This piece joins a robot's wheel to its bearings and gear motor. Measure along the axle from the gearbox's face, in mm.
- Motor shaft: 6 mm, flat to 5.5, ends at 22. It gives 1.2 N m both ways, 2.6 if the current limit fails.
- Two ball bearings, bore 10, at 9 to 15 and 22 to 28, with a loose spacer between their inner rings. Their housing ends at 30.6.
- Wheel: inner face at 37, centring hole 10.1 × 2.3 deep. Nine M3 screws, one central and four each on 24 and 48 circles in a cross, reach 5 past that face.
- Wheel load 130 N at 36.5.
- The motor's two screws sit 21.8 from the axle, 42° apart. They must be reached with this piece in place, and the motor must slide out alone.
- Outdoors, wet. 120 a year.

The shaft's flat decides the material. It meets the bore over 8.5 mm; at 1.2 N m the pressure peaks near 150 MPa, and at 2.6 N m near 330. That is more than 6061 yields at, so I turn the hub from 7075-T6 and anodise it against the wet.

The journal is 10.01 mm, a light press in the inner rings, because these turn with the load standing still. A 13.5 mm shoulder stops against the outer bearing, and a groove behind the inner one takes a snap ring. Bending at the outer bearing is only 130 × 11.5 = 1.5 N m, about 16 MPa.

The D-bore is broached 9 mm long and slides on the shaft, so the motor can leave alone. A wider mouth leads the shaft in.

The flange is 56 mm across and 5.5 thick: the wheel's screws end 0.5 inside it, and it clears the housing by 0.9. Two 8 mm holes pass a driver to the motor's screws. A 9.8 mm spigot centres the wheel.

CAD program (CadQuery, mm):

```python
"""Hub."""

import math
import cadquery as cq

TRACK = 365
WEB_Z = 0.5
HUB_SCREW_RADII = (12, 24)
MOTOR_X = 146  # the gearbox's face
MOTOR_OFFSET = 7
MOTOR_RING = 31
MOTOR_SHAFT = 6
SHAFT_FLAT = 5.5
BEARING_ID = 10
BEARING_W = 6
SPACER_L = 7
JOURNAL_D = BEARING_ID + 0.01
SNAP_WIRE, SNAP_GROOVE, SNAP_GROOVE_R = 0.8, 9.2, 0.5  # DIN 7993 A10
BEARING_SEAT = 6
HUB_BODY, HUB_FLANGE, HUB_FLANGE_T, SPIGOT_D, SPIGOT_L, ACCESS_D = 13.5, 56, 5.5, 9.8, 2, 8  # the wheel's screws end inside the flange, which runs clear of the housing
HUB_START, D_BORE, HUB_BORE_END = 7, (13.5, 22.5), 25  # from the gearbox's face
HUB_MOUTH, HUB_PILOT, FLAT_PLAY = 6.2, 5, 0.02
CHASSIS_T = 3
END_CHAMFER = 0.5
HUB_FACE = TRACK / 2 + WEB_Z - MOTOR_X
BEARING_SEATS = (BEARING_SEAT, BEARING_SEAT + BEARING_W + SPACER_L)
BORE_CLIP_Z = BEARING_SEATS[1] + BEARING_W
JOURNAL_END = CHASSIS_T + BORE_CLIP_Z
SNAP_Z = CHASSIS_T + BEARING_SEAT - SNAP_WIRE / 2
BORE_FLAT = SHAFT_FLAT - MOTOR_SHAFT / 2 + FLAT_PLAY
MOTOR_HOLES = [(MOTOR_OFFSET + MOTOR_RING / 2 * math.cos(math.radians(a)), MOTOR_RING / 2 * math.sin(math.radians(a))) for a in (150, 210, 30, -30, 90, -90)]
MOTOR_SCREWS = MOTOR_HOLES[2:4]
ACCESS_HOLES = [((x + y) * math.sqrt(0.5), (y - x) * math.sqrt(0.5)) for x, y in MOTOR_SCREWS]
HUB_SCREWS = [p for r in HUB_SCREW_RADII for p in ((r, 0), (0, r), (-r, 0), (0, -r))]


def barrel(d, z0, z1, points=((0, 0),)):
    return cq.Workplane("XY", origin=(0, 0, z0)).pushPoints(list(points)).circle(d / 2).extrude(z1 - z0)


def turned(*outline):
    """Revolves an outline of (radius, z) about z."""
    return cq.Workplane("XZ").polyline(outline).close().revolve(360, (0, 0, 0), (0, 1, 0))


mouth, pilot = HUB_MOUTH / 2, HUB_PILOT / 2
hub = (
    barrel(JOURNAL_D, HUB_START, JOURNAL_END)
    .union(barrel(HUB_BODY, JOURNAL_END, HUB_FACE))
    .union(barrel(HUB_FLANGE, HUB_FACE - HUB_FLANGE_T, HUB_FACE))
    .union(barrel(SPIGOT_D, HUB_FACE, HUB_FACE + SPIGOT_L))
    .faces("<Z or >Z")
    .edges()
    .chamfer(END_CHAMFER)
)

snap_groove = (
    cq.Workplane("XZ")
    .moveTo(SNAP_GROOVE / 2 + SNAP_GROOVE_R, SNAP_Z)
    .circle(SNAP_GROOVE_R)
    .revolve(360, (0, 0, 0), (0, 1, 0))
)
bore = turned(
    (0, HUB_START), (mouth + 0.3, HUB_START), (mouth, HUB_START + 0.3), (mouth, D_BORE[0]), (pilot, D_BORE[0] + 0.6 * (mouth - pilot)),
    (pilot, HUB_BORE_END), (0, HUB_BORE_END + 0.6 * pilot),
)
flat_x = math.sqrt((MOTOR_SHAFT / 2) ** 2 - BORE_FLAT**2)
d_bore = (
    cq.Workplane("XY", origin=(0, 0, D_BORE[0]))
    .moveTo(-flat_x, BORE_FLAT)
    .threePointArc((0, -MOTOR_SHAFT / 2), (flat_x, BORE_FLAT))
    .close()
    .extrude(D_BORE[1] - D_BORE[0])
)

result = (
    hub.cut(snap_groove)
    .cut(bore)
    .cut(d_bore)
    .cut(barrel(3, HUB_BORE_END, HUB_FACE + SPIGOT_L, [(0, 0), *HUB_SCREWS]))
    .cut(barrel(ACCESS_D, JOURNAL_END, HUB_FACE, ACCESS_HOLES))
)
```
